We need the outer cover for the foot of a restaurant robot, 200 a year. Measure from the floor and from the vertical axis of its 420 mm drum.

- It stands on a plate whose top is 25 mm up. The plate reaches 266 mm to each side (from 38 to 110 mm behind the axis) and 301 mm to the rear.
- A deck 70 to 80 mm up reaches 262 mm ahead.
- Three steel tabs take shoulder screws with a 6 mm shoulder, 10 mm long, 42 mm above the floor. The tabs' outer faces lie 261 mm to each side, 70 mm behind the axis, and 299 mm straight behind.
- For service the cover slides up the drum. A panel on the drum's back, from 283 mm up, stands 2 mm proud and comes off first; the cover then hangs on two of the panel's screws, put back in their middle inserts in the drum.
- At front and rear it stays below 280 mm. In plan it stays within 650 x 650 mm.

It carries only its own weight and knocks from shoes. It gets mopped, lives in humid air and comes in the restaurant's colour.

This is a big hollow shape in a small series, so I mould it rotationally in nylon with a 4 mm wall. The mould gives a closed body; its floor and crown are cut away afterwards, and the outside is painted.

The plan is a bell that reaches 276 mm ahead, to clear the deck, and 308 mm behind, to cover the plate's tail. Its sides reach only 248 mm, which would leave the plate sticking out, so a rounded bulge on each side goes out to 269 mm.

A 423 mm bore through the top leaves 1.5 mm all round the drum, enough to slide on once the back panel is off. The upper edge simply falls where the outer shape meets that bore.

Nylon grows in humid air. The three 6.5 mm holes therefore ride on the screws' shoulders, which point outward, and the wall can move along them without being pinched.

The model, in CadQuery:

```python
"""Skirt. Its origin lies on the drum's axis at the hem, 25 mm above the floor; ahead is -y. BELL_WAIST_Z and ARCH_Z count from the floor."""

import math
import cadquery as cq

SIDES = (1, -1)
SKIRT_Z, SKIRT_WALL, SKIRT_FLOOR = 25, 4, 6
BELL_FRONT, BELL_SIDE, BELL_WAIST_Z, BELL_RISE, BELL_FULL = 276, 248, 60, 262, 2.2
BELL_REAR = 308
ARCH_HALF, ARCH_Y, ARCH_Z, ARCH_R, ARCH_RISE, ARCH_FULL, ARCH_BLEND = 269, 70, 132, 164, 172, 3.6, 5
SKIRT_RINGS = range(0, 60, 4)  # the loft's rings, in degrees above the moulded floor, seen from its middle
SKIRT_CROWN, SKIRT_CROWN_R, SKIRT_H = 285, 130, 260  # the loft's last ring, and the flat top below it
SKIRT_GAP = 1.5  # with its three screws and the back panel off, the skirt slides up the body, and hangs on two screws put back in the panel's middle inserts
SKIRT_TAB_X, SKIRT_TAB_Y = 261, 299  # a tab in each arch and one at the rear
BODY_R = 210
PILLAR_L = 180
MIDDLE_Z = SKIRT_Z + PILLAR_L
TAB_SCREW_Z = 188
SHELL_HOLE = 6.5


def in_bell(x, y, z):
    plan = abs(x / BELL_SIDE) ** BELL_FULL + abs(y / (BELL_REAR if y > 0 else BELL_FRONT)) ** BELL_FULL
    return plan ** (2 / BELL_FULL) + ((z - BELL_WAIST_Z) / BELL_RISE) ** 2 < 1


def in_arch(x, y, z):
    rise = (z - ARCH_Z) / (ARCH_RISE if z > ARCH_Z else 2 * ARCH_RISE)
    return abs(x / ARCH_HALF) ** ARCH_FULL + math.hypot((y - ARCH_Y) / ARCH_R, rise) ** ARCH_FULL < 1


def skirt_point(around, up):
    """Where a ray from the middle of the moulded floor leaves the bell or the arches, which are blended."""
    a, b = math.radians(around), math.radians(up)
    x, y, z, reaches = math.sin(a) * math.cos(b), -math.cos(a) * math.cos(b), math.sin(b), []
    for inside in (in_bell, in_arch):
        reach = 0
        for step in (BELL_REAR / 2 ** k for k in range(24)):
            reach += step * inside((reach + step) * x, (reach + step) * y, SKIRT_Z - SKIRT_FLOOR + (reach + step) * z)
        reaches.append(reach)
    return cq.Vector(x, y, z) * ((sum(reaches) + math.hypot(reaches[0] - reaches[1], ARCH_BLEND)) / 2) - cq.Vector(0, 0, SKIRT_FLOOR)


def skirt_form(inset=0):
    """The closed shape that the mould gives, or the room that lies a wall inside it."""
    angles, rings = range(150, 510, 5), []
    for up in SKIRT_RINGS:
        normals = [(skirt_point(a + 1, up) - skirt_point(a - 1, up)).cross(skirt_point(a, up + 1) - skirt_point(a, up - 1)).normalized() for a in angles]
        points = [skirt_point(a, up) - n * inset for a, n in zip(angles, normals)]
        rings.append(points if up else [cq.Vector(p.x, p.y, -SKIRT_FLOOR) for p in points])
    crown_r = SKIRT_CROWN_R - inset
    rings.append([cq.Vector(crown_r * math.sin(math.radians(a)), -crown_r * math.cos(math.radians(a)), SKIRT_CROWN - inset) for a in angles])
    wires = [cq.Wire.assembleEdges([cq.Edge.makeSpline(ring, periodic=True, parameters=list(range(len(ring) + 1)))]) for ring in rings]
    above = cq.Workplane("XY").workplane(offset=SKIRT_H - inset).rect(3 * BELL_REAR, 3 * BELL_REAR).extrude(SKIRT_CROWN)
    return cq.Workplane(obj=cq.Solid.makeLoft(wires)).cut(above)


TAB_HOLE_Z = MIDDLE_Z - TAB_SCREW_Z
TAB_THREADS = [  # on a tab's outer face; z points outward
    *(cq.Plane((s * SKIRT_TAB_X, ARCH_Y, TAB_HOLE_Z), (0, 0, 1), (s, 0, 0)) for s in SIDES),
    cq.Plane((0, SKIRT_TAB_Y, TAB_HOLE_Z), (0, 0, 1), (0, 1, 0)),
]

skirt = (
    skirt_form()
    .cut(cq.Workplane("XY").rect(3 * BELL_REAR, 3 * BELL_REAR).extrude(-SKIRT_CROWN))  # the moulded floor is cut off
    .cut(skirt_form(SKIRT_WALL))
    .cut(cq.Workplane("XY").circle(BODY_R + SKIRT_GAP).extrude(SKIRT_CROWN))
)
for thread in TAB_THREADS:
    skirt = skirt.cut(cq.Workplane(thread).circle(SHELL_HOLE / 2).extrude(4 * SKIRT_WALL))

result = skirt
```
